- Carries a hot 10 × 38 fuse in a 1000 V holder's swinging carrier, and insulates its inner cap from the outer contact when open.
- Datum: u along the fuse from its middle, v toward the handle, mm.
- Fuse: caps 10.3 diameter; slides in from −u.
- Contact jaws flank both caps, 10 apart.
- Case: 13.6 wide. The carrier pivots at (5.5, 16.5), turns 53°, then lifts 25 and must stop.
- Case tracks, 1 deep: one upright, 3.2 wide, centred 18.1 from the pivot toward the outer contact, its outer half ending 8.3 above the lowered pivot; for the swing, two arcs about the pivot, radii 22.5 to 27.4 and 30.4 to 40.2.
- Case dimples, 0.4 deep, face (23.5, −6) when shut, tilted and lifted.
- Handle: hollow 10.6 wide, with catch windows at (−13.4, 13.6) and (3, 9), and a notch for a tooth from u −4.1 to −0.9, up to v 8.15.
- Circuit board: underside at v 14.6; from u 7 a leaf contact, 3 wide, runs down to the inner cap.
- A 50 N sideways knock on the handle; no finger access when open.
- 300,000 a year.

Heat from the caps and the sideways knock call for a stiff, heat-resistant plastic: flame-retardant PA6 with 30% glass. It is injection moulded, with one slide for the bore and another to free the tongues.

The bore is 10.6 mm and ends at u 19.8, 0.8 mm beyond the fuse. Beside the jaws the trough is only 8 mm wide, so they pass. The cheek is 13.2 mm wide and nearly fills the case, which walls off the inner cap.

From the cheek a key reaches down. Its lands stand 1.1 mm proud, guide the lift over about 19 mm, and end it with a shoulder. A 2.4 mm web stiffens the key and blocks a finger.

Two tongues, 1 mm thick and 8 mm long to their pips, bend 0.3 mm between dimples: 3 × 6,000 × 0.217 × 0.3/8³ = 2.3 N each.

Four barbs snap 0.4 mm deep into the handle, and a tooth takes its pull. A deck carries the board.

CAD program (build123d, mm):

```python
"""Cradle. In the fuse's frame. Narrow where the jaws pass; elsewhere it fills the housing's width, and so walls the inner cap off from the outer contact."""

from math import cos, radians, sin, sqrt, tan
from build123d import *

draft = 0.6
standing = (Align.CENTER, Align.CENTER, Align.MIN)
wall = 1.6
fuse_length = 38
pivot = Vector(12, 56.5)
tilt = 53
fuse_slant = 10
pivot_u = 5.5
pivot_v = 16.5
carrier_half = 6.6
cheek_r = 19.2
barbs, barb_width, barb_height = [(-13.4, 13.6), (3, 9)], 2, 0.4
seam_v = 6
hollow_half = 5.3
track_y = 7.8
tongue_root, tongue_t, detent, detent_r, detent_height = 15.5, 1, (23.5, -6), 1, 0.5
bore_d, trough_half, trough_v, floor_v, roof_v, horn_u, cheek_u = 10.6, 4, -4.4, -7, 7, -15, 11.6
bore_end, end_wall = 19.8, 1.2
deck_from, deck_to, deck_v, post_u, tooth = -15, 4, 14.6, -10, (-4, -1, 8)
contact_width = 3
key_left, key_right, key_tip, key_heel, key_shoulder, key_top, key_gap = -7.7, -4.5, 19.6, 25.3, 39.8, 41.3, (31, 37.3)
horn_x = -17.5
horn_r = 32.7
horn_t = 2.4
shroud = (-9.2, 52)
key_middle = (key_left + key_right) / 2


def way(angle, length=1):
    return Vector(cos(radians(angle)), sin(radians(angle))) * length


def to_uv(point):
    """A point (x, z) of the shut holder's side view, where the pivot is at (12, 56.5), in the fuse's frame."""
    return Vector(pivot_u, pivot_v) + (Vector(point) - pivot).rotate(Axis.Z, fuse_slant)


def on_circle(r, v):
    """u where a circle about the pivot crosses v, on the -u side."""
    return pivot_u - sqrt(r**2 - (v - pivot_v) ** 2)


def shut(point, angle=tilt):
    """Where a point of the tilted carrier lies when it is shut."""
    return pivot + (Vector(point) - pivot).rotate(Axis.Z, angle)


def side_plane(depth=0):
    """The side view, so far in front of the part's middle plane."""
    return Plane.XZ.offset(depth)


def span(x0, x1, z0, z1, r=0):
    """A rectangle by its sides."""
    return outline([(x0, z0, r), (x1, z0, r), (x1, z1, r), (x0, z1, r)])


def outline(corners):
    """A face through corners (x, y) or (x, y, radius)."""
    face = Face(Wire.make_polygon([tuple(c)[:2] for c in corners]))
    for x, y, r in (tuple(c) for c in corners if len(tuple(c)) == 3 and tuple(c)[2]):
        face = face.fillet_2d(r, [face.vertices().sort_by_distance((x, y, 0))[0]])
    return face if face.normal_at().Z > 0 else -face


def drafted(sketch, amount, mode=Mode.ADD):
    """Extrudes the sketch with walls that lean in by the draft."""
    plane = sketch.workplanes[0]
    for prism in extrude(amount=amount, mode=Mode.PRIVATE).solids():
        walls = [f for f in prism.faces() if abs(f.normal_at().dot(plane.z_dir)) < 0.5]
        add(prism.draft(walls, plane, draft if amount > 0 else -draft), mode=mode)


def fuse_bore(length):
    with BuildPart(mode=Mode.PRIVATE) as bore:
        with BuildSketch(Plane.YZ.offset(bore_end - length)) as s:
            Circle(bore_d / 2 + length * tan(radians(draft)))
        drafted(s, length)
    return bore.part


def cradle_slots(length):
    """The gaps behind the two tongues and the slot for the indicator contact, open toward the end wall."""
    grow = length * tan(radians(draft))
    gaps = [span(end * (trough_half + 0.1 - grow), end * (carrier_half - tongue_t + grow), floor_v - 0.2 - grow, trough_v + 0.2 + grow) for end in (-1, 1)]
    slot = span(-contact_width / 2 - 0.3 - grow, contact_width / 2 + 0.3 + grow, bore_d / 2 - 0.7 - grow, roof_v + 1)
    with BuildPart(mode=Mode.PRIVATE) as slots:
        for start, region in ((tongue_root, gaps), (cheek_u - 0.3, slot)):
            with BuildSketch(Plane.YZ.offset(start + length)) as s:
                add(region)
            drafted(s, -length)
    return slots.part


def key_point(x, z, r=0):
    """A corner of the tilted carrier in the fuse's frame."""
    point = to_uv(shut((x, z)))
    return point.X, point.Y, r


end, inner, tongue_tip = bore_end, hollow_half - 0.2, detent[0] + detent_r + 0.2
hub = Vector(pivot_u, pivot_v)
cheek_top, cheek_side = Vector(on_circle(cheek_r, seam_v), seam_v), hub + way(160 + tilt + fuse_slant, cheek_r)
horn_foot, horn_heel = (key_point(x, pivot.Y - sqrt(horn_r**2 - (pivot.X - x) ** 2))[:2] for x in (horn_x, key_middle))
left, right = key_left + 0.1, key_right - 0.1
with BuildPart() as cradle:
    with BuildSketch(side_plane()) as s:  # round-bottomed trough
        add(span(horn_u, cheek_u, floor_v - 1, trough_v))
    drafted(s, trough_half)
    Cylinder(-floor_v, fuse_length, rotation=(0, 90, 0), mode=Mode.INTERSECT)
    with BuildSketch(side_plane()) as s:  # end wall and roof: a closed frame round the inner cap
        add(outline([(cheek_u - 1, trough_v - 0.2), (cheek_u - 1, floor_v + 0.2), (end + end_wall, floor_v + 0.2, 1), (end + end_wall, roof_v, 1), (cheek_u - 1, roof_v),
                     (cheek_u - 1, bore_d / 2), (end, bore_d / 2, 0.4), (end, trough_v - 0.2)]))
    drafted(s, trough_half)
    with BuildSketch(side_plane()) as s:  # horn: a web that stiffens the key and keeps a finger out of the mouth when lifted
        with BuildLine():
            Polyline(horn_heel, key_point(key_middle, key_heel - 1.5)[:2], (tongue_tip - 0.3, floor_v + 0.6), key_point(horn_x, 63.6)[:2], horn_foot)
            RadiusArc(horn_foot, horn_heel, -horn_r)
        make_face()
    drafted(s, horn_t / 2)
    with BuildSketch(side_plane()) as s:  # cheek round the fuse's body
        add(outline([cheek_top, cheek_side, key_point(*shroud, 3), key_point(key_left, shroud[1] - 5), key_point(key_left, key_tip, 0.6), key_point(key_right, key_heel, 1),
                     key_point(key_right, key_gap[1] - 2), (tongue_root, floor_v - 1), (tongue_root, floor_v), (tongue_tip, floor_v, 0.5), (tongue_tip, trough_v, 1),
                     (cheek_u, trough_v, 0.5), (cheek_u, seam_v)]))
        with BuildLine():
            Line(cheek_side, cheek_top)
            RadiusArc(cheek_top, cheek_side, -cheek_r)
        make_face()
    drafted(s, carrier_half)
    with BuildSketch(side_plane(carrier_half)):  # lands that run in the case's tracks; the upper one's shoulder ends the lift
        for land in ([(left, key_tip + 0.4, 0.5), (right, key_heel + 0.05, 1), (right, key_gap[0], 0.5), (left, key_gap[0], 0.5)],
                     [(left, key_gap[1], 0.6), (right, key_gap[1], 0.6), (right, key_top, 0.5), (key_middle, key_top, 0.5), (key_middle, key_shoulder), (left, key_shoulder)]):
            add(outline([key_point(*corner) for corner in land]))
    extrude(amount=track_y - 0.1 - carrier_half)
    with Locations(side_plane(carrier_half)), Locations(detent):  # snaps 0.3 deep into the case's dimples
        Cone(detent_r, detent_r - detent_height, detent_height, align=standing)
    with BuildSketch(side_plane()) as s:  # deck that carries the board, on two posts
        add(outline([(post_u, seam_v - 1), (cheek_u - 0.5, seam_v - 1), (cheek_u - 0.5, roof_v), (deck_to, roof_v, 0.5), (deck_to, deck_v),
                     (deck_from, deck_v), (deck_from, deck_v - wall), (post_u, deck_v - wall, 0.5)]))
    drafted(s, inner)
    with BuildSketch(side_plane(inner)) as s:
        add(span(post_u + wall, deck_to - barb_width, roof_v, deck_v - wall, 0.6))
    drafted(s, -inner, Mode.SUBTRACT)
    with BuildSketch(side_plane()) as s:  # tooth that takes the handle's pull off the barbs
        add(span(tooth[0], tooth[1], seam_v - 0.3, tooth[2]))
    drafted(s, carrier_half)
    for u, v in barbs:
        with BuildSketch(Plane.YZ.offset(u)):
            add(outline([(0.5 - inner, v), (-hollow_half - barb_height, v), (-hollow_half - barb_height, v + 0.2), (-inner, v + 0.9), (0.5 - inner, v + 0.9)]))
        extrude(amount=barb_width / 2 - 0.1, both=True)
    mirror(about=Plane.XZ)
    add([fuse_bore(fuse_length), cradle_slots(20)], mode=Mode.SUBTRACT)

result = cradle.part
```
